Needed: the wall round the hydraulic motor of a crawler track, 240 a year. Datum: the sprocket axle, x forward, z up; depth is measured inboard from the track's middle.

1. It is welded round a 20 mm motor plate at depth 82 to 102. That plate's edge is an arc of radius 184 round the rear, from 4 degrees ahead of straight below to 58 degrees above forward. Below, a tangent rises forward at 4 degrees. Above, a tangent falls at 32 degrees and blends by a 110 radius into a level line at z = 98.
2. It ends on a vertical end plate at x = 265, which reaches from z = -171 to 104.
3. A flat cover closes the open side at depth 200.
4. Track shoes pass round the axle at radius 240, with mud and stones on them.
5. It helps the motor plate pass 7,000 N m to the end plate.
6. Mechanics reach in past its edge.

The motor plate's edge already gives the line, so the guard is one strip that follows it: round the rear, down the slope and back to level. One strip needs no seams across the path of the stones.

It is 6 mm S355, laser cut about 1.14 m long and 118 mm wide, then rolled. The width runs from the motor plate's outboard face to the cover. It laps the full 20 mm of the plate's edge, where the weld goes, and ties that plate to the end plate as a curved shell.

Outside, the radius is 190 mm, which leaves 50 mm to the shoes for mud to pass. The level end meets the end plate squarely and gives a straight weld. The cut edges are broken by 0.25 mm, since hands reach past them.

The model, in FreeCAD:

```python
"""Motor guard. The origin is on the sprocket axle, with x forward and y up; z crosses the strip's width, from 0 at one edge to 118 at the other.
AXLE_Z and BOX_TOP are heights above the ground."""

import math
import FreeCAD as App
import Part
from FreeCAD import Vector


def sin(degrees):
    return math.sin(math.radians(degrees))


def cos(degrees):
    return math.cos(math.radians(degrees))


def tan(degrees):
    return math.tan(math.radians(degrees))


def polar(radius, angle):
    return Vector(radius * cos(angle), radius * sin(angle), 0)


EDGE_BREAK = 0.25  # on cut edges that a hand meets
AXLE_Z = 281  # sprockets, idlers and tensioners
THICK = 20
BEAM_X = 285
BOX_TOP, BOX_IN, BOX_R, GUARD_T = 385, -200, 184, 6  # the motor box
BOX_SLOPE, BOX_CHIN, BOX_COVE = 32, 4, 110
END_PLATE_X = BEAM_X - THICK
MOTOR_PLATE_OUT = -82


def box_line(rise, end=END_PLATE_X):
    """The inside of the motor guard, or a line so far outside it, about the axle: from the chin round the motor to the top."""
    r, top = BOX_R + rise, BOX_TOP - AXLE_Z - GUARD_T + rise
    chin, brow = polar(r, BOX_CHIN - 90), polar(r, 90 - BOX_SLOPE)
    start = Vector(end, chin.y + (end - chin.x) * tan(BOX_CHIN), 0)
    cove_r = BOX_COVE - rise
    corner_x = brow.x + (brow.y - top) / tan(BOX_SLOPE)
    center = Vector(corner_x + cove_r * tan(BOX_SLOPE / 2), top + cove_r, 0)
    cove = [center + polar(cove_r, -90 - turn) for turn in (BOX_SLOPE, BOX_SLOPE / 2, 0)]
    return [
        Part.LineSegment(start, chin).toShape(),
        Part.Arc(chin, Vector(-r, 0, 0), brow).toShape(),
        Part.LineSegment(brow, cove[0]).toShape(),
        Part.Arc(*cove).toShape(),
        Part.LineSegment(cove[2], Vector(end, top, 0)).toShape(),
        Part.LineSegment(Vector(end, top, 0), start).toShape(),
    ]


def box_outline(rise, end=END_PLATE_X):
    return Part.Face(Part.Wire(box_line(rise, end)))


GUARD_W = MOTOR_PLATE_OUT - BOX_IN


def is_cut_edge(edge):
    """The edges along both sides of the strip and across its top end, but not the short ones at the top end."""
    c = edge.CenterOfMass
    on_side = min(abs(c.z), abs(c.z - GUARD_W)) < 0.01
    at_top_end = abs(c.x - END_PLATE_X) < 0.01 and c.y > 0
    return not on_side if at_top_end else on_side


guard = box_outline(GUARD_T).extrude(Vector(0, 0, GUARD_W))
guard = guard.cut(box_outline(0, END_PLATE_X + 1).extrude(Vector(0, 0, GUARD_W))).removeSplitter()
guard = guard.makeChamfer(EDGE_BREAK, [e for e in guard.Edges if is_cut_edge(e)])

result = guard
Part.show(result)
```
